Please design the bow guard of an underwater vehicle's side frame. It rises from the skid at the bow, turns aft and carries on as the top rail. The datum is the centre of its foot, on the skid's top face.

A rail of 30 × 30 slotted profile (slot 8, M6 nuts) butts on its aft face, centred 100 up. A post of the same profile stands beneath the top rail, centred 730 aft, with its top 345 up. An M8 screw crosses the top rail sideways at 730 aft and 360 up. It brings in half of a 350 N lift.

Seen from the side, a dome of radius 96 is centred 140 aft and 217 up. Keep it at least 30 inside the guard's outer edge. Crews will clamp lamps anywhere along the guard. It lives in salt water, and we need ten a year.

Lamps must clamp anywhere and the neighbours are slotted 30 × 30 profile, so the guard is the same profile in one piece, 6063. A mitred corner would need a joint just where the knocks land.

The bend is 90 degrees at 205 on the centre line. Its outer skin stretches 15/205 = 7.3 %, so it is bent soft with fillers in the slots and aged to T6 afterwards. The dome then lies 34 inside the outer edge.

The leg stays straight for 155, past the rail's top at 115, so the rail meets a flat face. The top run is 540 long and ends flush with the post's aft face. The M8 screw has a 9 mm hole, 15 from that end and right over the post. Anodising, done after bending and drilling, slows the salt but isn't enough alone: stainless nuts, the M8 screw and lamp clamps break through it, and aluminium bared beside stainless steel pits in sea water. So each guard also carries a zinc anode, bolted to the top run's lower slot with a nut whose teeth bite through to the metal.

CAD program (CadQuery, mm):

```python
"""Hoop."""

import cadquery as cq

CLEAR = {3: 3.4, 4: 4.5, 5: 5.5, 6: 6.6, 8: 9}  # clearance holes, ISO 273
PROFILE, PROFILE_CORNER, CORE_D = 30, 2, 6.8
CORNER_HOLE_D, CORNER_HOLE_AT = 4.2, 11.5
SLOT_MOUTH, SLOT_LIP, SLOT_WIDE, SLOT_WALL, SLOT_DEEP = 8.2, 2.1, 16.5, 4.9, 9
SKID_H = 15
FRAME_H = 390
FRAME_L = 760
HOOP_R = 205  # on the profile's centre line
STERN_Y = FRAME_L - PROFILE / 2
HOOP_LEG = FRAME_H - PROFILE / 2 - HOOP_R - SKID_H
HOOP_TOP = FRAME_L - PROFILE / 2 - HOOP_R


def slot_outline():
    """A T-slot that opens towards +x, with its mouth on x = 0."""
    half = [
        (0, SLOT_MOUTH / 2),
        (-SLOT_LIP, SLOT_MOUTH / 2),
        (-SLOT_LIP, SLOT_WIDE / 2),
        (-SLOT_WALL, SLOT_WIDE / 2),
        (-SLOT_DEEP, SLOT_WIDE / 2 - SLOT_DEEP + SLOT_WALL),
    ]
    return half + [(x, -y) for x, y in half[::-1]] + half[:1]


def profile_section():
    return (
        cq.Sketch()
        .rect(PROFILE, PROFILE)
        .vertices()
        .fillet(PROFILE_CORNER)
        .reset()
        .parray(PROFILE / 2, 0, 360, 4)
        .polygon(slot_outline(), mode="s")
        .reset()
        .circle(CORE_D / 2, mode="s")
        .rarray(2 * CORNER_HOLE_AT, 2 * CORNER_HOLE_AT, 2, 2)
        .circle(CORNER_HOLE_D / 2, mode="s")
        .reset()
    )


HOOP_HOLE = (0, STERN_Y - PROFILE / 2, HOOP_LEG + HOOP_R)

section = profile_section()
leg = cq.Workplane("XY").placeSketch(section).extrude(HOOP_LEG)
bend = (
    cq.Workplane("XY", origin=(0, 0, HOOP_LEG))
    .placeSketch(section)
    .revolve(90, (0, HOOP_R, 0), (-1, HOOP_R, 0))
)
top = (
    cq.Workplane("XZ", origin=(0, HOOP_R, HOOP_LEG + HOOP_R))
    .placeSketch(section)
    .extrude(-HOOP_TOP)
)
hole = (
    cq.Workplane("YZ", origin=HOOP_HOLE)
    .circle(CLEAR[8] / 2)
    .extrude(PROFILE / 2, both=True)
)

result = leg.union(bend).union(top).cut(hole)
```
